- Job: the moving part of an air valve. It shuts upward, and a lever pushes it down 3 mm to open.
- Heights are z in mm on the valve axis.
- Body: 6.0 bore from z 36.3 to 48.9; 6.6 throat from z 35 down to 16.2, opening as a 90° cone into a 9 mm chamber. Air leaves the throat sideways between z 18 and 34.
- Seat O-ring 3.5x2, centred at z 15.6. Sliding O-ring 3.5x1.5, centred at z 43.5.
- Spring: 4.6 inside, 6.4 outside, bears at z 13.5 with 17.5 N shut and 33 N open.
- Cap below: rim at z 10.2, with a 6.8 mm pocket.
- Lever: touches the top at about z 55.5, its underside sloping some 20°.
- 11 bar either side of the seat; damp, oily air. With the supply off, 15 bar in the throat, the gauge's full scale, must not open it.
- 200,000 a year.

Turned from C360 brass bar, which suits damp air and takes narrow grooves cleanly in one set-up.

The stem is 5.95 mm, nearly as wide as the seat. If the ring seals at 7 mm, back pressure acts on (7² − 6²) × π/4 = 10 mm²: 15 N at 15 bar, against the spring's 17.5 N. The two would balance if the ring sealed at 7.1 mm, so the margin is thin: try the first valves at 15 bar with the supply off.

Between z 18.6 and 36 the stem narrows to a 4 mm waist, which leaves 21.6 mm² in the throat for air. A 6.4 mm pilot above the seat ring keeps the ring in its groove and throttles the air until the ring has lifted.

The sliding ring's groove is 3.45 mm across, so the ring is squeezed 15% in the bore. An 8 mm head backs the seat ring and takes the spring, which a 4.4 mm spigot centres. The top has a 2.5 mm radius, because the sloping lever slides across it.

CAD program (FreeCAD, mm):

```python
"""Plunger."""

import FreeCAD as App
import Part
from FreeCAD import Vector

SQUEEZE = 0.2
STEM_D, WAIST_D, PILOT_D, HEAD_D, SPIGOT_D = 5.95, 4, 6.4, 8, 4.4  # the pilot keeps the seat ring in its groove, and throttles the air until the ring has lifted
SPIGOT_Z, HEAD_Z, SEAT_RING_Z, PILOT_TOP, STEM_Z, STEM_RING_Z, PLUNGER_TOP = 11, 13.5, 15.6, 17.4, 38.5, 43.5, 55.5
SEAT_CORD = 2
SEAT_GROOVE_D = 3.8
SEAT_GROOVE_W = 2
STEM_GROOVE_D = 3.45
STEM_GROOVE_W = 2
TIP_R, WAIST_FROM, WAIST_TO = 2.5, PILOT_TOP + 1.2, STEM_Z - 2.5


def section(points):
    """Half the section of a round piece about Z, from (diameter, z) corners."""
    corners = [Vector(d / 2, 0, z) for d, z in points]
    return Part.Face(Part.makePolygon(corners + corners[:1]))


SEAT_GROOVE_Z = SEAT_RING_Z - SEAT_CORD * (1 - SQUEEZE / 2) / 2
STEM_GROOVE_Z = STEM_RING_Z - STEM_GROOVE_W / 2

plunger = section([
    (0, SPIGOT_Z), (SPIGOT_D, SPIGOT_Z), (SPIGOT_D, HEAD_Z), (HEAD_D, HEAD_Z), (HEAD_D, SEAT_GROOVE_Z),
    (SEAT_GROOVE_D, SEAT_GROOVE_Z), (SEAT_GROOVE_D, SEAT_GROOVE_Z + SEAT_GROOVE_W), (PILOT_D, SEAT_GROOVE_Z + SEAT_GROOVE_W), (PILOT_D, PILOT_TOP),
    (WAIST_D, WAIST_FROM), (WAIST_D, WAIST_TO), (STEM_D, STEM_Z), (STEM_D, STEM_GROOVE_Z), (STEM_GROOVE_D, STEM_GROOVE_Z),
    (STEM_GROOVE_D, STEM_GROOVE_Z + STEM_GROOVE_W), (STEM_D, STEM_GROOVE_Z + STEM_GROOVE_W), (STEM_D, PLUNGER_TOP), (0, PLUNGER_TOP),
]).revolve(Vector(0, 0, 0), Vector(0, 0, 1), 360)
tip_edges = [e for e in plunger.Edges if e.BoundBox.ZMin > PLUNGER_TOP - 0.01]
plunger = plunger.makeFillet(TIP_R, tip_edges)

result = plunger
Part.show(result)
```
